A 4 mm sheet deck carries two full tanks of about 30 kg each, centred 120 mm left and right of the middle, and is held only by screws 312 mm out on each side. It needs stiffening from below against shocks of 3 g, by two members in each of 60 machines a year, 120 in all. Measured from the hull's front face, the tanks' centres lie at 277 mm, 70 mm holes under the tanks take up 162 to 232 mm and 352 to 422 mm, the screws' lugs 32 to 92 mm and 382 to 442 mm, and the hull's side walls stand 658 mm apart.

The sheet alone would sag between its screws, so a bar on edge goes across under it on each side of the tanks' front holes. Flat bar of 30 × 6 mm in S235 only needs sawing, and is then welded to the deck and coated with it.

At 3 g the two tanks weigh 1.8 kN. The bars lie 147 and 342 mm behind the hull's front face, so the rear one is twice as near to the tanks' centres and takes two thirds, 1.2 kN. The moment in its middle is 600 N × (312 − 120) mm = 115 Nm. On edge the section has 6 × 30² / 6 = 900 mm³, so the stress is 128 MPa even without the sheet's help. Laid flat, it would have only 180 mm³ and would yield.

The 640 mm length leaves 9 mm to each wall, so the deck can be lowered in with its bars on. At 6 mm thick, both bars pass clear of the holes and the lugs.

CAD program (CadQuery, mm):

```python
"""Deck bearer. y = 0 is the middle of its thickness, z = 0 its top edge, which lies under the deck."""

import cadquery as cq

result = cq.Workplane("XY").box(640, 6, 30).translate((0, 0, -15))
```
